- Job: see-through cover over a centrifuge rotor. It must stop a loose 3 g tube at 36 m/s (1.9 J).
- Datum: rotor axis, z up from the bench, front +y.
- Hinge: 2 mm pins at y -80.5, z 53, from x ±9.5 to ±45.5. The body's knuckles, 3.5 mm in radius, fill x ±14 to ±33.3. From each, a platform as wide runs forward to the deck, its top at z 53. Opens 100 degrees and rests there.
- Two springs push up 9.8 mm ahead of the hinge, at z 54.2, with 4 N each, at x 29.9 and -17.4.
- Shuts on a ledge at z 49.5, outside a raised deck of 67.3 mm radius.
- Catch: a sprung barb 16 mm wide, tip at y 70, underside z 45.7, in a notch 24.6 mm wide. It dips 0.7 mm as it draws back 1.
- Presses a switch plunger at x 35.2, y -64.5 down to z 46.5, through a 3.2 mm slot.
- Rotor and tubes stay inside 52 mm radius and below z 100, and within 62 mm of the point on the axis at z 53.3, the dome's centre.
- Wiped with 70% ethanol. 20,000 a year.

Clear and able to take a blow means polycarbonate, injection-moulded in a polished tool. The main wall is 2 mm, with a thicker pad over the latch. The dome is a sphere running into a 16 degree cone, which is stiff without ribs in the view and draws straight off the core.

A flat tail carries three knuckles between and outside the body's two, with at least 0.3 mm side play. The pin bore is 2.25 mm, so the lid turns freely. A flat heel behind the hinge lands on the ledge at 100 degrees. Sloping grooves under the tail take the spring tips.

At the front a lip drops into the notch. Its inner bead reaches back to y 69.4, 0.6 mm under the barb, with its top at z 44.8. That leaves 0.9 mm for the barb to dip as it swings away.

When the lid is pressed right down, two small ribs beside the latch land on the ledge and keep the rim 0.3 mm off it. A 2 mm fin near the hinge reaches through the slot to the plunger.

The model, in CadQuery:

```python
"""Lid."""

import math
import cadquery as cq

LEDGE_Z = 49.5
LEDGE_R = 72
CORNER_X, CORNER_Y, CORNER_R = 42, -76, 8.5
PANEL_DRAFT = 0.7
HINGE_Y, HINGE_Z, KNUCKLE_R = -80.5, 53, 3.5
KNUCKLE_IN = 14
KNUCKLE_OUT = 33.3
KNUCKLE_X = (KNUCKLE_IN + KNUCKLE_OUT) / 2
PIN_X = 9.5
PIN_BORE_D = 2.25
PLAY, OPEN = 0.3, 100
FIN_X, FIN_T, FIN_R = 35.2, 2, 13.3
FIN_TOE_Y, FIN_TOE_Z = HINGE_Y + 16, 46.5  # where the fin presses the lid switch
SPRING_WIRE, SPRING_R, SPRING_LEG, SPRING_DIP = 0.8, 1.75, 9.5, 4
SPRING_COILS = 15
SPRING_PITCH = 0.82
SPRING_WRAP = 360 * SPRING_COILS + 90 + SPRING_DIP - PANEL_DRAFT
SPRING_L = SPRING_PITCH * SPRING_WRAP / 360
SPRING_LEGS = [(side * KNUCKLE_X + SPRING_L / 2, 0, 0) for side in (-1, 1)]
SPRING_Y, SPRING_Z = HINGE_Y + 0.2, HINGE_Z - 0.25  # its legs push the coil against the pin
NOTCH_HALF, NOTCH_FLARE = 12.3, 16
CATCH_HALF, CATCH_Z, BEAD_Y = 8, 45.5, 69.4  # the bead lies under the lid's rim, so the wall above it stays even
BEAD_Z = CATCH_Z - 0.7  # the bead's top leaves room for the barb, which dips as it swings back
LID_WALL, LID_TOP, DOME_R, DOME_LEAN = 2, 121, 67.7, 16
RIM_Z, TAIL_Z, TAIL_LEAN = LEDGE_Z + PLAY, HINGE_Z + KNUCKLE_R, 12
PAD_R, PAD_H, PAD_TOP, LIP_Z, LIP_T = 16.2, 1.2, 68.2, 44.1, 1.8
REST_ANGLE = 31


def tan(degrees):
    return math.tan(math.radians(degrees))


def swung(centre, arm, degrees):
    """The end of an arm (u, v) that is turned about this centre."""
    c, s = math.cos(math.radians(degrees)), math.sin(math.radians(degrees))
    return centre[0] + arm[0] * c - arm[1] * s, centre[1] + arm[0] * s + arm[1] * c


def outline(points):
    """A sketch through (u, v) or (u, v, corner radius)."""
    wire = cq.Wire.makePolygon([cq.Vector(p[0], p[1]) for p in points], close=True)
    for u, v, radius in (p for p in points if len(p) == 3):
        corner = min(wire.Vertices(), key=lambda vertex: (vertex.Center() - cq.Vector(u, v)).Length)
        wire = wire.fillet2D(radius, [corner])
    return cq.Sketch().face(wire)


def mirrored(half):
    """The corners of a symmetric outline, from its right half."""
    return half + [(-p[0], *p[1:]) for p in reversed(half)]


def turned(points):
    """A body of revolution about z through (r, z)."""
    return cq.Workplane("XZ").polyline(points).close().revolve(360, (0, 0, 0), (0, 1, 0))


def drawn(sketch, plane, start, end, draft=0):
    """A prism of this sketch along the plane's normal, narrowing from start to end."""
    return cq.Workplane(plane).workplane(offset=start).placeSketch(sketch).extrude(end - start, taper=draft)


def rectangle(u0, u1, v0, v1):
    return outline([(u0, v0), (u1, v0), (u1, v1), (u0, v1)])


def plan(level, front_r, corner_r, corner_y):
    """Round in front, with tangent flanks that run back to two round corners."""
    angle = math.degrees(
        math.atan2(corner_y, CORNER_X) + math.acos((front_r - corner_r) / math.hypot(CORNER_X, corner_y))
    )
    corner = (CORNER_X, corner_y)
    flank_from, flank_to = swung((0, 0), (front_r, 0), angle), swung(corner, (corner_r, 0), angle)
    middle = swung(corner, (corner_r, 0), (angle - 90) / 2)
    return (
        cq.Workplane("XY")
        .workplane(offset=level)
        .moveTo(CORNER_X, corner_y - corner_r)
        .threePointArc(middle, flank_to)
        .lineTo(*flank_from)
        .threePointArc((0, front_r), (-flank_from[0], flank_from[1]))
        .lineTo(-flank_to[0], flank_to[1])
        .threePointArc((-middle[0], middle[1]), (-CORNER_X, corner_y - corner_r))
        .close()
    )


def knuckle_band(grow, level, draft):
    """The width of one housing knuckle, grown by so much at this level."""
    grow += (level - 46) * tan(draft)
    return drawn(rectangle(KNUCKLE_IN - grow, KNUCKLE_OUT + grow, -130, -50), "XY", 46, 60, draft)


def pin_hole(diameter, start, end):
    return (
        cq.Workplane("YZ")
        .workplane(offset=start)
        .moveTo(HINGE_Y, HINGE_Z)
        .circle(diameter / 2)
        .extrude(end - start)
    )


# (y, z) of the leg that runs forward under the lid's tail
SPRING_TIP = swung((SPRING_Y, SPRING_Z), (SPRING_LEG, SPRING_R), -SPRING_DIP)


def dome_r(inset, z):
    return (DOME_R - inset) / math.cos(math.radians(DOME_LEAN)) + (LID_TOP - DOME_R - z) * tan(DOME_LEAN)


def dome(inset, bottom):
    """A sphere on a tangent cone, inset from the lid's outside."""
    radius, centre = DOME_R - inset, (0, LID_TOP - DOME_R)
    tangent = swung(centre, (radius, 0), DOME_LEAN)
    return (
        cq.Workplane("XZ")
        .moveTo(0, bottom)
        .lineTo(dome_r(inset, bottom), bottom)
        .lineTo(*tangent)
        .threePointArc(swung(centre, (radius, 0), (DOME_LEAN + 90) / 2), (0, LID_TOP - inset))
        .close()
        .revolve(360, (0, 0, 0), (0, 1, 0))
        .rotate((0, 0, 0), (0, 0, 1), 180)
    )


def tail(inset, bottom):
    """The flat tail behind the dome, inset from the lid's outside."""
    grow = (RIM_Z - bottom) * tan(TAIL_LEAN) - inset
    return (
        plan(bottom, LEDGE_R - 1 + grow, CORNER_R - 0.3 + grow, CORNER_Y - 1.5)
        .extrude(TAIL_Z - inset - bottom, taper=TAIL_LEAN)
        .faces(">Z")
        .edges()
        .fillet(1.8 - 0.6 * inset)
        .intersect(drawn(rectangle(-90, 90, -100, -10), "XY", 40, 60))
    )


def knuckle_gaps():
    """Where the housing's knuckles and their platforms stand in the lid."""
    edge, under = HINGE_Y + KNUCKLE_R + 2 * PLAY, HINGE_Z + 2 * PLAY
    tip_y, tip_z, slope = SPRING_TIP[0], SPRING_TIP[1] + SPRING_WIRE / 2, tan(SPRING_DIP + 2)
    profile = outline([(-125, 47), (-52, 47), (-52, under), (edge, under), (edge - 0.2, TAIL_Z + 0.5), (-125, TAIL_Z + 0.5)])
    gaps = (
        drawn(profile, "YZ", 0, 40)
        .intersect(knuckle_band(PLAY, TAIL_Z, 3))  # the play counts at the top, which turns past the knuckle's foot
        .edges(cq.selectors.BoxSelector((0, edge - 0.15, 50), (45, edge - 0.05, 60)))
        .fillet(0.8)
        .mirror("YZ", union=True)
    )
    # sloping grooves, in which the springs' tips bear
    groove = drawn(
        outline([
            (edge - 1, HINGE_Z),
            (tip_y + (tip_z - HINGE_Z) / slope, HINGE_Z),
            (edge - 1, tip_z + (tip_y - edge + 1) * slope),
        ]),
        "YZ", -1.2, 1.2,
    )
    for leg in SPRING_LEGS:
        gaps = gaps.union(groove.translate(leg))
    return gaps


def lip_outline():
    return outline(mirrored([(NOTCH_HALF - 0.6, LIP_Z), (NOTCH_FLARE - 0.2, RIM_Z)]))


def make_lid():
    bar, under = KNUCKLE_R - PLAY, TAIL_Z - LID_WALL
    inner_r, pad_r = dome_r(LID_WALL, RIM_Z), dome_r(-PAD_H, RIM_Z)
    lip_r = pad_r - LIP_T
    hinge = (HINGE_Y, HINGE_Z)
    heel = [swung(hinge, (-back, -KNUCKLE_R), -OPEN) for back in (3.2, 1.9)]  # lies flat on the ledge when the lid is open

    room = (
        tail(LID_WALL, RIM_Z - 1)
        .cut(turned([(0, RIM_Z - 2), (dome_r(0, RIM_Z) - 0.35, RIM_Z - 2), (dome_r(0, RIM_Z) - 0.2, TAIL_Z), (0, TAIL_Z)]))
        .cut(drawn(rectangle(-60, 60, -90, HINGE_Y + bar), "XY", TAIL_Z, RIM_Z - 2, 1))
    )
    for side in (-1, 1):
        cheeks = sorted(side * x for x in (PIN_X, FIN_X + FIN_T / 2 + 0.2))
        room = room.cut(drawn(rectangle(*cheeks, -90, -50), "XY", TAIL_Z, RIM_Z - 2, 1))

    pad = (
        dome(-PAD_H, RIM_Z)
        .intersect(drawn(outline(mirrored([(PAD_R + 0.3, LIP_Z), (PAD_R, PAD_TOP, PAD_R - 0.5)])), "XZ", -80, -50))
        .edges()
        .filter(lambda e: e.Center().z > RIM_Z + 0.5 and e.BoundingBox().ymin > 60)
        .fillet(PAD_H - 0.2)
    )

    lip = turned(
        [(lip_r + 0.1, LIP_Z), (pad_r + 0.1, LIP_Z), (pad_r, RIM_Z), (lip_r, RIM_Z)]
    ).intersect(drawn(lip_outline(), "XZ", -80, -60))
    bead = outline([(lip_r + 0.3, LIP_Z), (lip_r + 0.3, BEAD_Z + 0.4), (BEAD_Y, BEAD_Z), (BEAD_Y, LIP_Z + 0.5), (BEAD_Y + 0.6, LIP_Z)])

    tip_angle, toe_angle = 9 - 90, -math.degrees(math.asin((HINGE_Z - FIN_TOE_Z) / FIN_R))
    tip, middle, toe = (swung(hinge, (FIN_R, 0), a) for a in (tip_angle, (tip_angle + toe_angle) / 2, toe_angle))
    fin = (
        cq.Workplane("YZ")
        .workplane(offset=FIN_X)
        .moveTo(*tip)
        .threePointArc(middle, toe)
        .lineTo(FIN_TOE_Y + 1, FIN_TOE_Z)
        .lineTo(FIN_TOE_Y + 1.6, RIM_Z + 0.5)
        .lineTo(HINGE_Y + 0.8, RIM_Z + 0.5)
        .close()
        .extrude(FIN_T, both=True)
        .intersect(drawn(rectangle(FIN_X - FIN_T / 2, FIN_X + FIN_T / 2, -90, -50), "XY", RIM_Z + 1, 35, 0.6))
    )

    side_view = outline([(HINGE_Y - bar, RIM_Z, bar - 0.05), (0, RIM_Z), (0, TAIL_Z + 0.2), *heel, (HINGE_Y - bar, HINGE_Z)])
    lid = (
        tail(0, RIM_Z)
        .intersect(drawn(side_view, "YZ", -80, 80))
        .union(dome(0, RIM_Z))
        .union(pad)
        .cut(dome(LID_WALL, RIM_Z - 1))
        .cut(room)
        .cut(knuckle_gaps())
        .union(lip)
        .union(fin)
        .union(drawn(bead, "YZ", -CATCH_HALF, CATCH_HALF))
    )
    rest = drawn(rectangle(-0.9, 0.6, -0.7, 0.7), "XY", RIM_Z + 3.5, LEDGE_Z, 1).translate((inner_r, 0, 0))
    for angle in (90 - REST_ANGLE, 90 + REST_ANGLE):
        lid = lid.union(rest.rotate((0, 0, 0), (0, 0, 1), angle))
    for x0, x1 in ((-45.8, -FIN_X - 2), (0.2 - PIN_X, PIN_X - 0.2), (FIN_X + 2, 45.8)):
        lid = lid.cut(drawn(rectangle(x0, x1, HINGE_Y - 1.3, HINGE_Y + 1.3), "XY", RIM_Z - 1, under - 0.2, 1))
    return lid.cut(pin_hole(PIN_BORE_D, -60, 60))


result = make_lid()
```
